- Needed: 5,000 a year of the sliding valve for a coolant socket. A plug's tube (9.2 mm, tip rounded to 9.0) pushes its front face back up to 11 mm; a spring returns it.
- Datum: the front face, shut. Positions in mm behind it.
- Outside: body bore 9.3, opening at 45 degrees from 3.2 to a 10 mm chamber; that shoulder is the front stop. An O-ring in the bore, centred at 1.65, must pass from sleeve to tube without losing its squeeze.
- Inside: a fixed stem with a 5.38 head. Its O-ring (cord 1.5 on a 2.9 groove, 5.9 across when free) is centred at 2.65 and is uncovered and re-entered at every mating. Behind the head is a 2.1 rod; at least 19.6 mm², the area of a 5 mm bore, must stay open round it.
- Spring: 7.4 inside, 9.4 outside, front end at 4.92, 22 to 41 N.
- Rear stop: 7 mm ribs on the stem at 24.42, to be met after 11.5 of travel.
- Water-glycol, 20 bar, cold starts.

Two O-rings run on this part, one outside and one inside, so both faces are turned in one chucking from 6061-T6 and then hard anodised against wear.

The 5.5 mm bore squeezes the stem's ring 0.2 mm and leaves 20.3 mm² round the rod. Each end of the bore has a 1 mm lead-in at 15 degrees, opening to 6.04 mm; the front one gathers the free 5.9 mm ring as the valve shuts. The outer front edge gets only a 0.09 mm radius: a chamfer there would let the outer ring relax as it crosses to the tube.

Outside it is 9.18 mm, a sliding fit once both parts are coated. A 9.88 mm lip with a 45-degree front meets the shoulder and seats the spring, and a 7 mm skirt guides the coils. Two flats, 9.5 mm apart, let coolant past the lip so that the valve doesn't lag when cold. The length, 12.92 mm, is 24.42 less the 11.5 mm of travel.

CAD program (FreeCAD, mm):

```python
"""Valve sleeve."""

import math
import FreeCAD as App
import Part
from FreeCAD import Vector

COAT = 0.03  # hard anodising, on every face; half of it grows outward
FIT = 0.06 + 2 * COAT  # play of sliding fits before anodising
DEPTH, DEPTH_RANGE, OVER_TRAVEL = 10, 1, 0.5  # the plug opens the valve 10 deep, give or take 1, and its lip clears the stem's head
STROKE = DEPTH + DEPTH_RANGE + OVER_TRAVEL
SNAP_RING = 11.6, 0.89, 0.38  # series VHM-11, behind the stem
SEAL_BORE = 9.3
FACE_Z = 1.5
CHAMBER_D, SHOULDER_Z = 10, 4.7  # a shoulder of 45 degrees stops the valve sleeve
SNAP_GROOVE_Z, SNAP_GROOVE_W = 31.8, 0.5
SHOULDER_END = SHOULDER_Z + (CHAMBER_D - SEAL_BORE) / 2
SNAP_Z = SNAP_GROOVE_Z + SNAP_GROOVE_W - SNAP_RING[2]
WIRE = 1
SPRING_D = 9.4
SPRING_L = 24.5  # as fitted
SPRING_PLAY = 0.4
GUIDE_D = SPRING_D - 2 * WIRE - SPRING_PLAY  # of the skirt and the ribs inside the spring
VALVE_BORE = 5.5
RIB_L = 5  # the ribs guide the spring and stop the valve sleeve
BASE_T = 1  # the spring holds the base square against the snap ring
STEM_L = SNAP_Z - FACE_Z
BASE_Z = STEM_L - BASE_T
RIB_Z = BASE_Z - RIB_L
LEAD, LEAD_ANGLE = 1, 15  # the bore's lead-in starts clear of the free stem ring
TIP_D = 9  # the outer edge is only rounded, as is the plug's, so that the mouth ring stays pressed across their joint
LIP_FLATS = 9.5  # let the coolant ahead of the lip escape as the valve shuts
SLEEVE_D, LIP_D = SEAL_BORE - FIT, CHAMBER_D - FIT
LIP_ROOT, LIP_Z = (z - FACE_Z - FIT / 2 for z in (SHOULDER_Z, SHOULDER_END))
LIP_END, VALVE_L = BASE_Z - SPRING_L, RIB_Z - STROKE
TAPER = 2 * LEAD * math.tan(math.radians(LEAD_ANGLE))
TIP_R = (SLEEVE_D - TIP_D) / 2


def turned(*corners):
    """Revolves a half section of (diameter, z) corners."""
    points = [Vector(d / 2, 0, z) for d, z in corners]
    section = Part.Face(Part.makePolygon(points + points[:1]))
    return section.revolve(Vector(0, 0, 0), Vector(0, 0, 1), 360)


sleeve = turned((0, 0), (SLEEVE_D, 0), (SLEEVE_D, LIP_ROOT), (LIP_D, LIP_Z), (LIP_D, LIP_END),
                (GUIDE_D, LIP_END), (GUIDE_D, VALVE_L), (0, VALVE_L))
tip = min(sleeve.Edges, key=lambda edge: edge.CenterOfMass.z)
sleeve = sleeve.makeFillet(TIP_R, [tip])
bore = turned((0, 0), (VALVE_BORE + TAPER, 0), (VALVE_BORE, LEAD), (VALVE_BORE, VALVE_L - LEAD),
              (VALVE_BORE + TAPER, VALVE_L), (0, VALVE_L))
flats = Part.makeBox(CHAMBER_D, LIP_FLATS, VALVE_L, Vector(-CHAMBER_D / 2, -LIP_FLATS / 2, 0))

result = sleeve.cut(bore).common(flats).removeSplitter()
Part.show(result)
```
